- Crosses the cargo rack of a drone and carries light fittings under the canisters.
- It lies on three slotted rails, at x 0 and ±565 from its middle, with M6 slot nuts in their upper slots. The outer rails end at x ±580.
- A bracket stands on it with M5 holes at x 217, 244, 272 and 299.
- An electronics hood stands on it with M5 holes at x −315, −235, −155 and −75. The hood is 84 mm high.
- The canisters' undersides are 111 mm above the rails.
- Each fitting weighs under 1 kg and sees 5 g on landing.
- All screws must go in from above, and the fittings must come off without removing this part.
- Rain and dirt from below. Needed: 60 a year.

With under 1 kg on each fitting, height matters more than strength. The hood leaves 27 mm below the canisters, so I take a flat box section of 40 by 20 mm with 2 mm walls; 7 mm of air remains above the hood. It is 6063-T6, sawn to 1,160 mm, flush with the outer rails, then drilled and anodised.

The fittings screw into eight M5 rivet nuts in the top wall. These reach 11.5 mm down, and the box has room for them.

At each rail, a screw through both walls would squash the tube when tightened. Instead the top wall has a 13 mm access hole and the lower wall a 6.6 mm hole. The M6 screw and its 12 mm washer drop in through the top and clamp only the lower wall to the rail.

CAD program (FreeCAD, mm):

```python
"""Front carrier."""

import FreeCAD as App
import Part
from FreeCAD import Vector

PROFILE = 30
RACK_X = 565
CARRIER, CARRIERS_Y = (40, 20, 2), (-230, 0, 195)
RIVET_NUT, RIVET_HEAD, ACCESS_D = (7, 11.5), 8, 13  # M5 rivet nuts and access holes
FORKS = 4
FORK_PITCH = 258
FORKS_X = [(k - (FORKS - 1) / 2) * FORK_PITCH for k in range(FORKS)]
KEEPER_SCREW_X = 20
BRACKET_SCREWS_X = (-41, -14, 14, 41)
BRACKETS = [(-FORK_PITCH, CARRIERS_Y[2]), (FORK_PITCH, CARRIERS_Y[0])]
STOP_X = 150
STOP_SCREWS_X = (-20, 0, 20)
HOOD_X = -195
HOOD_SCREWS_X = (-120, -40, 40, 120)
CLEAR = {3: 3.4, 4: 4.5, 5: 5.5, 6: 6.6, 8: 9, 12: 12.5}
SIDES = (1, -1)
Z = Vector(0, 0, 1)


def holes(shape, d, depth, places):
    """Flat-bottomed holes that go in from each (point, outward direction)."""
    return shape.cut([Part.makeCylinder(d / 2, depth, Vector(*at), way * -1) for at, way in places])


def rivet_seats(shape, places, wall):
    shape = holes(shape, RIVET_NUT[0], wall + 1, places)
    r = RIVET_HEAD / 2
    return shape.cut([Part.makeCone(r, 0, r, Vector(*at), way * -1) for at, way in places])


CROSS_RAILS_X = (-RACK_X, 0, RACK_X)
LONG_RAIL_L = 2 * RACK_X + PROFILE
CARRIER_HOLES = [((x, 0, CARRIER[1]), Z) for x in CROSS_RAILS_X]
BRACKET_SCREWS = [(x + step, y) for x, y in BRACKETS for step in BRACKET_SCREWS_X] + [(STOP_X + step, CARRIERS_Y[2]) for step in STOP_SCREWS_X]
HOOD_SCREWS = [(HOOD_X + step, CARRIERS_Y[0]) for step in HOOD_SCREWS_X]
KEEPER_SCREWS = [(x + s * KEEPER_SCREW_X, CARRIERS_Y[1]) for x in FORKS_X for s in SIDES]
CARRIER_NUTS = [[((x, 0, CARRIER[1]), Z) for x, y in BRACKET_SCREWS + HOOD_SCREWS + KEEPER_SCREWS if y == row] for row in CARRIERS_Y]
size = CARRIER
length = LONG_RAIL_L
nuts = CARRIER_NUTS[0]
screws = CARRIER_HOLES

w, h, wall = size
tube = Part.makeBox(length, w, h, Vector(-length / 2, -w / 2, 0))
tube = tube.cut(Part.makeBox(length, w - 2 * wall, h - 2 * wall, Vector(-length / 2, -w / 2 + wall, wall)))
tube = rivet_seats(tube, nuts, wall)
tube = holes(tube, ACCESS_D, wall, screws)
tube = holes(tube, CLEAR[6], h, screws)

result = tube
Part.show(result)
```
